The fixed core of a drone's outrunner motor carries the stator and both shaft bearings; 150 are made a year. Heights count from the plate it stands on, which is 2 mm thick and sends four M3 × 6 screws up on a 25 mm circle. Two bearings, 4 × 9 × 4 mm, sit at 2.5 to 6.5 mm and 17.5 to 21.5 mm. A washer and a 7 mm clip turn on the shaft below the lower one. The stator, 14 mm in bore, sits from 7.5 to 21.5 mm, and its coils hang 2.3 mm lower. The turning can outside is 46.5 mm across and starts at 5.5 mm. Cooling air rises through four windows in the plate, between radii 11.5 and 20.5 mm, each 58° wide. The shaft pulls up with 25 N, and the stator reacts 0.54 N·m.

Stator and bearings must share one axis, so the part is turned, from 6061-T6, and anodised with both bearing seats masked: a 0.01 mm coat would close them by about 0.01 mm and more than double their 0.008 mm of grip. The stator seat and the upper bearing seat are cut in one chucking, and the lower seat from a collet on the stator seat.

- The tube is 13.95 mm outside, which leaves 0.05 mm on the diameter for bonding the stator.
- The bearing seats are 8.992 mm, a light press. Between them the bore narrows to 7.5 mm, and that shoulder takes the 25 N from the lower bearing.
- A 19 mm step lifts the stator 3 mm off the flange, so the coils clear it by 0.7 mm.
- The flange is 46 mm across and 4.5 mm thick. The screws enter 4 mm and stay below its top.
- An 18 mm recess below gives the clip room.
- Four milled windows match those in the plate.

CAD program (OpenSCAD, mm):

```openscad
// Motor base.

$fn = 96;

eps = 0.01;

glue = 0.1;  // twice the stator's bond line on the diameter
motor_pcd = 25;
base_d = 46;
base_t = 4.5;
stator_seat_d = 19;
base_bore = 7.5;
clip_room_d = 18;
vent_in = 11.5;
vent_out = 20.5;
base_vent_angle = 58;
stator_bore = 14;
stator_z = 7.5;
stator_h = 14;
stator_top = stator_z + stator_h;
bearing_d = 9;
bearing_w = 4;
low_bearing_z = 2.5;
bearing_grip = 0.008;  // M7

function polar(r, angle) = [r * cos(angle), r * sin(angle)];

// A ring of sector windows.
module vents(count, angle, corner) {
    for (i = [0 : count - 1])
        rotate(i * 360 / count)
            offset(r = corner) offset(delta = -corner)
                intersection() {
                    difference() {
                        circle(vent_out);
                        circle(vent_in);
                    }
                    polygon([[0, 0], polar(2 * vent_out, -angle / 2), polar(2 * vent_out, angle / 2)]);
                }
}

seat = (bearing_d - bearing_grip) / 2;
tube = (stator_bore - glue / 2) / 2;
bore = base_bore / 2;

difference() {
    rotate_extrude()
        polygon([
            [clip_room_d / 2, 0],
            [base_d / 2 - 0.5, 0],
            [base_d / 2, 0.5],
            [base_d / 2, base_t],
            [stator_seat_d / 2, base_t],
            [stator_seat_d / 2, stator_z],
            [tube, stator_z],
            [tube, stator_top - 0.5],
            [tube - 0.5, stator_top],
            [seat + 0.3, stator_top],
            [seat, stator_top - 0.3],
            [seat, stator_top - bearing_w],
            [bore, stator_top - bearing_w],
            [bore, low_bearing_z + bearing_w],
            [seat, low_bearing_z + bearing_w],
            [seat, low_bearing_z],
            [seat + 0.3, low_bearing_z - 0.3],
            [clip_room_d / 2, low_bearing_z - 0.3]
        ]);

    translate([0, 0, -eps])
        linear_extrude(base_t + 2 * eps)
            vents(4, base_vent_angle, 2);

    for (a = [45 : 90 : 315])
        rotate(a)
            translate([motor_pcd / 2, 0, -eps])
                cylinder(r = 1.5, h = base_t + 2 * eps);
}
```
